The battery cage's left side is a flat wall of 2 mm aluminium 5052, up to 214 mm high, and it bows outward too easily. Please design a stiffener for its outer face.

Measure x outward from the leg's axis and z up along the leg from the cage's upper clamps. The wall is flat from x 22 to 313. It has two rows of windows. The upper row ends at z −56 near the leg and −50 at the far end; the lower row begins at z −104 near the leg and −72 at the far end. The stiffener must stay on the solid strip between them. Screw heads, 8 mm across, stand at x 162 and 210, z −6 and −112. At the leg end a flange of the cage stands out from the wall, with its face at x 17.5.

A pack guide inside the wall, centred at x 186, carries 160 N in a 2 g landing. Weather and spray reach the part. There are two per machine, 200 a year.

Bowing is resisted by depth square to the wall, so I stand a flange out from it. The part is an angle lasered and bent from 2 mm 5052-H32, the wall's own alloy, which welds to it readily with short TIG stitches. It is powder coated together with the cage.

The flange is 48 mm wide at the leg end and tapers to about 24 mm, since the stiff outer corner of the cage needs less help. Even there it gives 2 x 24³ / 12 = 2,300 mm⁴, against 143 for the whole wall. A lip of 12 mm, turned down along the outer edge, keeps the flange from buckling and turns the raw edge downward.

It starts at x 24, clear of the cage's flange and its bend, and follows the wall for about 254 mm. Mounted at a rise of 5.5 degrees, it stays on the solid strip between the windows. The outer end is cut back at an angle.

CAD program (FreeCAD, mm):

```python
"""Left rib, drawn level: x along the wall from the leg end, -y off the wall, z = 0 on the flange's top face.
The origin sits on the wall's outer face at the cage's x 24, z -80; from there the rib is mounted rising 5.5 degrees outward."""

from math import atan2, degrees, sqrt
import FreeCAD as App
import Part
from FreeCAD import Vector

CAGE_T = 2
RIB_LONG = 262
RIB_WIDE = (48, 22)
RIB_LIP = 12


def folded(reach, lip, t, radius):
    """The section of bent sheet: a flange along y with its top at z = 0, and a lip down from its edge at y = 0."""
    bend = radius + t

    def on_bend(r):
        return Vector(0, bend - r / sqrt(2), -bend + r / sqrt(2))

    a, b = Vector(0, reach, 0), Vector(0, bend, 0)
    c, d = Vector(0, 0, -bend), Vector(0, 0, -lip)
    e, f = Vector(0, t, -lip), Vector(0, t, -bend)
    g, h = Vector(0, bend, -t), Vector(0, reach, -t)
    return Part.Face(Part.Wire([
        Part.LineSegment(a, b).toShape(),
        Part.Arc(b, on_bend(bend), c).toShape(),
        Part.LineSegment(c, d).toShape(),
        Part.LineSegment(d, e).toShape(),
        Part.LineSegment(e, f).toShape(),
        Part.Arc(f, on_bend(radius), g).toShape(),
        Part.LineSegment(g, h).toShape(),
        Part.LineSegment(h, a).toShape(),
    ]))


wide, narrow = RIB_WIDE
edge = App.Placement(Vector(0, -wide, 0), App.Rotation(Vector(0, 0, 1), degrees(atan2(wide - narrow, RIB_LONG))))
section = folded(wide + 5, RIB_LIP, CAGE_T, CAGE_T)
part = section.extrude(Vector(RIB_LONG - 4, 0, 0)).transformed(edge.toMatrix())

plan = [(0, 0), (RIB_LONG, 0), (RIB_LONG - 18, narrow - 6), (RIB_LONG - 17, narrow + 10), (4, wide + 1), (3, wide - 9), (0, wide - 9)]
outline = Part.Face(Part.makePolygon([Vector(x, -y, -20) for x, y in plan + plan[:1]]))
part = part.common(outline.extrude(Vector(0, 0, 40)))

result = part
Part.show(result)
```
